- Top and sides of a classroom robot car. Lifts off upward with the wheels on.
- Datum: floor, midway between the wheels; nose toward -x, z up.
- Covers a body 151 mm wide with side outline (x, z) (-66, 70), (-96, 57), (-85, 28), (-44, 13), (44, 13), (82, 27), (90, 67).
- M3 threads in faces at y ±75.7, at (x, z) (±14, 18.5), (0, 42.5), (-70.2, 62.2), (83.2, 61.2).
- Motor bosses, 7 mm, at (±48, 34), out to y ±77.2. Screw heads, 5.5 mm, 8.5 above and below them, may carry load.
- Tyres start at y ±84. Tail sockets reach x 94.7 and need guarding.
- Carries 13.3 N on top, an Arduino Uno or Mega, and a hobby servo (body 40 x 20, holes 48.5 x 10).
- Dry rooms, bare hands. 2,000 a year.

The load is small and the openings are many, so I laser-cut 1 mm stainless 304, fold both walls down and brush it, which also breaks the edges. With 13.3 N in the middle of the 152 mm span and only a 60 mm strip counted, the deck sees 51 MPa.

The walls are 152 mm apart inside, which leaves 0.3 mm to the threaded faces. Each has two forks, 7.5 mm wide for the 7 mm bosses and flared at the mouth so that they find them. The forks end at z 45.25, on top of the upper screw heads, so the shell rests there while the side screws go in. The side holes are 4 mm, which gives M3 screws 0.5 mm each way.

The deck runs back to x 95, past the sockets, and the walls' rounded rear corners reach x 95.7 beside them. That is 1 mm past the sockets' ends, so a box lower than the deck, or the floor when the car is stood on its tail, strikes the walls first. With the corner (`CHEEK`) at (94, 44) instead of (96, 38), the walls would reach only x 93.8, just under 1 mm short, and a socket would take the knock. The corner is low as well as far out, since the lowest socket hangs to z 35.6: at (96, 44), a box 36 to 40 mm high would still strike that socket before the wall's sloping edge. At z 36 the edge is now at x 93.5 and the socket at x 92.5. Two things can still touch a socket from behind: one that fits between the walls, and a bar across the tail, lower than the deck, with its underside 45 to 47 mm up. At z 47 the edge has sloped back to x 93.7, and the socket reaches x 94.7. The servo window is 41 x 20.5 mm. The remaining slots and holes are for pupils' own parts.

The model, in build123d:

```python
"""Upper shell."""

import math
from build123d import *

TYRE_D = 68
WHEELBASE = 96
AXLE_Z = TYRE_D / 2
SHEET, BEND_R = 1, 1
BEND_OUT = BEND_R + SHEET
M3_CLEAR = 3.4
M3_CAP_D = 5.5  # an ISO 4762 head
BODY_W, DECK_Z, BELLY_Z = 154, 73, 13
WALL_IN = BODY_W / 2 - SHEET
DECK_FLAT = BODY_W / 2 - BEND_OUT
DECK_FRONT, DECK_REAR, DECK_FRONT_W, WALL_FRONT = -87, 95, 108, -67
EAR_X, EAR_Z, NOTCH_X = 93, 65, 89  # the walls' ears under the deck's rear corners
CHEEK = (96, 38)  # the walls' rear corner, far enough out and low enough to guard the switch and the sockets
SERVO_X, SERVO_WINDOW, SERVO_HOLES = -36, (41, 20.5), (48.5, 10)  # standard hobby servo
SERVO_SLOT, SERVO_SLOT_Y = (46, 4.5), 20
CABLE_SLOTS, CABLE_SLOT_W = [(-6, -61, 40), (13, 61, 50)], 10  # x, y, length
EDGE_SLOT_W = M3_CLEAR
FRONT_SLOT_X, FRONT_SLOT_L, FRONT_SLOT_PITCH = -81, 32, 35
REAR_SLOT_X, REAR_SLOT_L, REAR_SLOT_PITCH = 87, 44, 48
CORNER_SLOT_IN, CORNER_SLOT_L = 5.5, 23
CORNER_HOLES, CORNER_HOLE_PITCH = (-60, 51), 4.7
DECK_HOLE_D = M3_CLEAR
SENSOR_HOLE_X, SENSOR_HOLE_PITCH, SENSOR_HOLE_D = -66, 4.5, 2.5
MODULE_HOLES = [(3, 24), (9, 38), (77, 24)]  # each on both sides
SPARE_HOLES = [(29, 46), (77, 37)]
ARDUINO_AT = (80, -49)  # the board's corner by its power jack; its length runs along y
ARDUINO_HOLES = [(13.97, 2.54), (15.24, 50.8), (66.04, 7.62), (66.04, 35.56)]  # Arduino Uno R3 and Mega: along and across the board
PANEL_HOLES = [(72, -61, 12), (52, -61, 8), (33, -61, 6), (76, 59, 12), (61, 59, 7)]  # x, y, diameter
WALL_SLOT_AT, WALL_SLOT = (-74, 41), (20, 7)
SIDE_HOLE_D = 4  # leaves the side screws 0.5 each way
FORK_W, FORK_MOUTH_W, FORK_THROAT_Z = 7.5, 18, 21  # behind each wheel: it slides down over the motor's boss and stops on the upper motor screw
NOSE_LINE = [(-66, 70), (-96, 57), (-85, 28), (-44, BELLY_Z)]
TAIL_LINE = [(44, BELLY_Z), (82, 27), (90, 67)]  # it ends low enough for nuts under the deck's rear slots
CORNERS = NOSE_LINE + TAIL_LINE
BONNET, NOSE, CHIN, BELLY, RAMP, TAIL = range(6)  # its panels
TAB_W = 14
TAB_HOLE_H = 5.5
BELLY_SCREW_X = 14
FLANGE_SCREW_Z = 42.5  # between the tyres: it ties the top of the plate that holds the motors to the wall, against the wheels' overhang
MOTOR_SCREW_PITCH = 17
SIDES = (-1, 1)


def panel_length(panel):
    return math.dist(CORNERS[panel], CORNERS[panel + 1])


def panel_plane(panel):
    """The middle of a panel's outer face: x runs on toward the tail, y across, z into the body."""
    a, b = (Vector(x, 0, z) for x, z in CORNERS[panel:panel + 2])
    way = (b - a).normalized()
    return Plane((a + b) / 2, x_dir=way, z_dir=(-way.Z, 0, way.X))


TABS = [(BONNET, (TAB_W - panel_length(BONNET)) / 2), (TAIL, (panel_length(TAIL) - TAB_W) / 2)]
FLANGE_SCREWS = [*[(s * BELLY_SCREW_X, BELLY_Z + TAB_HOLE_H) for s in SIDES], (0, FLANGE_SCREW_Z)]
AXLES = [(s * WHEELBASE / 2, AXLE_Z) for s in SIDES]


def tab_screw(panel, along):
    at = panel_plane(panel).from_local_coords((along, 0, TAB_HOLE_H))
    return at.X, at.Z


def z_on_panel(panel, x):
    (x0, z0), (x1, z1) = CORNERS[panel:panel + 2]
    return z0 + (z1 - z0) * (x - x0) / (x1 - x0)


def near(sketch, points):
    """The sketch's vertices that lie at these points."""
    return [v for v in sketch.vertices() if any(math.dist((v.X, v.Y), p) < 0.01 for p in points)]


def deck_sketch():
    tips = [(DECK_FRONT, s * DECK_FRONT_W / 2) for s in SIDES]
    tip, root = Vector(*tips[1]), Vector(WALL_FRONT, DECK_FLAT)
    along = (root - tip).normalized()
    slant = math.degrees(math.atan2(along.Y, along.X))
    slot = (tip + root) / 2 + Vector(along.Y, -along.X) * CORNER_SLOT_IN
    with BuildSketch() as deck:
        Polygon(tips[0], (WALL_FRONT, -DECK_FLAT), (DECK_REAR, -DECK_FLAT), (DECK_REAR, DECK_FLAT), (WALL_FRONT, DECK_FLAT), tips[1], align=None)
        fillet(near(deck, tips), 3)
        with Locations((SERVO_X, 0)):
            RectangleRounded(*SERVO_WINDOW, 0.5, mode=Mode.SUBTRACT)
            with GridLocations(*SERVO_HOLES, 2, 2):
                Circle(DECK_HOLE_D / 2, mode=Mode.SUBTRACT)
            with GridLocations(0, 2 * SERVO_SLOT_Y, 1, 2):
                SlotOverall(*SERVO_SLOT, mode=Mode.SUBTRACT)
        for x, y, length in CABLE_SLOTS:
            with Locations((x, y)):
                SlotOverall(length, CABLE_SLOT_W, mode=Mode.SUBTRACT)
        for x, length, pitch in ((FRONT_SLOT_X, FRONT_SLOT_L, FRONT_SLOT_PITCH), (REAR_SLOT_X, REAR_SLOT_L, REAR_SLOT_PITCH)):
            with Locations((x, 0)), GridLocations(0, pitch, 1, 3):
                SlotOverall(length, EDGE_SLOT_W, rotation=90, mode=Mode.SUBTRACT)
        for s in SIDES:
            with Locations(Location((slot.X, s * slot.Y), s * slant)):
                SlotOverall(CORNER_SLOT_L, EDGE_SLOT_W, mode=Mode.SUBTRACT)
            with Locations(Location((CORNER_HOLES[0], s * CORNER_HOLES[1]), s * slant)), GridLocations(CORNER_HOLE_PITCH, 0, 3, 1):
                Circle(DECK_HOLE_D / 2, mode=Mode.SUBTRACT)
        with Locations((SENSOR_HOLE_X, 0)), GridLocations(0, SENSOR_HOLE_PITCH, 1, 3):
            Circle(SENSOR_HOLE_D / 2, mode=Mode.SUBTRACT)
        with Locations(*[(x, s * y) for x, y in MODULE_HOLES for s in SIDES], *SPARE_HOLES):
            Circle(DECK_HOLE_D / 2, mode=Mode.SUBTRACT)
        with Locations(Location(ARDUINO_AT, 90)), Locations(*ARDUINO_HOLES):
            Circle(DECK_HOLE_D / 2, mode=Mode.SUBTRACT)
        for x, y, d in PANEL_HOLES:
            with Locations((x, y)):
                Circle(d / 2, mode=Mode.SUBTRACT)
    return deck.sketch


def wall_sketch():
    """A side wall below its bend, in x and z."""
    top, stop = DECK_Z - BEND_OUT, AXLE_Z + (MOTOR_SCREW_PITCH + M3_CAP_D) / 2
    step, notch, ear = (WALL_FRONT, z_on_panel(BONNET, WALL_FRONT)), (NOTCH_X, EAR_Z), (EAR_X, EAR_Z)
    with BuildSketch() as wall:
        Polygon((WALL_FRONT, top), step, *CORNERS[1:-1], CHEEK, notch, ear, (DECK_REAR, top), align=None)
        with Locations(*[(x, 0) for x, _ in AXLES]):  # the forks
            SlotOverall(2 * stop, FORK_W, rotation=90, mode=Mode.SUBTRACT)
            Polygon((-FORK_MOUTH_W / 2, BELLY_Z - 1), (FORK_MOUTH_W / 2, BELLY_Z - 1), (FORK_W / 2, FORK_THROAT_Z), (-FORK_W / 2, FORK_THROAT_Z), align=None, mode=Mode.SUBTRACT)
        fillet([v for v in wall.vertices() if v.Y < AXLE_Z] + near(wall, [CORNERS[1], CHEEK, ear]), BEND_OUT)
        fillet(near(wall, [step, notch]), SHEET / 2)
        with Locations(WALL_SLOT_AT):
            SlotOverall(*WALL_SLOT, mode=Mode.SUBTRACT)
        with Locations(*[tab_screw(*tab) for tab in TABS], *FLANGE_SCREWS):
            Circle(SIDE_HOLE_D / 2, mode=Mode.SUBTRACT)
    return wall.sketch


def bend_sketch(u, v, way_u, way_v):
    """The section of a square bend whose outer faces would meet at (u, v); the corner points along the two signs."""
    with BuildSketch() as bend:
        with Locations((u - way_u * BEND_OUT, v - way_v * BEND_OUT)):
            Circle(BEND_OUT)
            Circle(BEND_R, mode=Mode.SUBTRACT)
        with Locations((u - way_u * BEND_OUT / 2, v - way_v * BEND_OUT / 2)):
            Rectangle(BEND_OUT, BEND_OUT, mode=Mode.INTERSECT)
    return bend.sketch


deck, wall = deck_sketch(), wall_sketch()
bends = [bend_sketch(s * BODY_W / 2, DECK_Z, s, 1) for s in SIDES]
with BuildPart() as shell:
    with BuildSketch(Plane.XY.offset(DECK_Z)):
        add(deck)
    extrude(amount=-SHEET)
    with BuildSketch(Plane.YZ.offset(WALL_FRONT)):
        add(bends)
    extrude(amount=DECK_REAR - WALL_FRONT)
    with BuildSketch(Plane.XZ.offset(WALL_IN), Plane.XZ.offset(-BODY_W / 2)):
        add(wall)
    extrude(amount=SHEET)

result = shell.part
```
